Job: seal the open rear end of a removable drinks bowl. The bowl is pushed on and pulled off by hand every day, and the gasket comes off for washing.

Datum: the front face of a fixed round seat; all distances run back from it unless stated. The seat is 155.4 mm across at the front and 156 mm at its rear end, 16 mm back, where a wall stops it. A steel cylinder, 96 mm across, comes forward through the middle of the seat with a small gap around it, which must be closed as well. The bowl's collar slides over the seat; its bore is 174 mm, and it ends 15 mm back. A turning stirrer comes to about 10 mm in front of the datum.

Up to 240 mm of drink near 0 °C stands above the lowest point. Each machine takes two, 6,000 a year.

One ring has to seal two gaps, so I mould it in silicone as a sleeve with a front flange. Silicone stretches over the seat by hand and stays soft in the cold.

The flange is 3 mm thick and lies on the seat's face, about 7 mm clear of the stirrer. Its hole is 93.6 mm across, so it grips the 96 mm cylinder and closes the gap around it.

The sleeve is 16 mm long and reaches the wall. It carries three ribs, 177 mm across, at 4, 8.5 and 13 mm, all inside the bowl's collar. In the 174 mm bore each is pressed in by 1.5 mm, about 14 % of the rubber between seat and rib tip. The ribs are narrow at the tip and slope on the front side, so the bowl rides up them as it slides on. Three give spares if one is nicked.

The part in FreeCAD (millimetres):

```python
"""Gasket. Its axis is Y, which runs back; the seat's front face, the brief's datum, is at y = 104."""

import math

import FreeCAD as App
import Part
from FreeCAD import Vector

BOWL_WALL = 3
COLLAR_R = 90
CYLINDER_D = 96
SUPPORT_Y = 120
SEAT_R = 78
SEAT_Y = 104

face, lip, body = SEAT_Y - 3, COLLAR_R - BOWL_WALL + 1.5, SEAT_R + 4
ribs = [q for y in (SEAT_Y + 4, SEAT_Y + 8.5, SEAT_Y + 13) for q in ((body, y - 2), (lip, y), (lip, y + 0.8), (body, y + 1.2))]

# one lip grips the cylinder, three seal in the bowl
corner = Part.Arc(
    Vector(body - 2, face, 0),
    Vector(body - 2 + 2 * math.sin(math.pi / 4), face + 2 - 2 * math.cos(math.pi / 4), 0),
    Vector(body, face + 2, 0),
).toShape()
outline = Part.makePolygon(
    [
        Vector(x, y, 0)
        for x, y in (
            (body, face + 2),
            *ribs,
            (body, SUPPORT_Y),
            (SEAT_R - 0.4, SUPPORT_Y),
            (SEAT_R - 0.7, SEAT_Y),
            (CYLINDER_D / 2 - 1.2, SEAT_Y),
            (CYLINDER_D / 2 - 1.2, face),
            (body - 2, face),
        )
    ]
)
profile = Part.Face(Part.Wire([corner] + outline.Edges))
result = profile.revolve(Vector(0, 0, 0), Vector(0, 1, 0), 360)
Part.show(result)
```
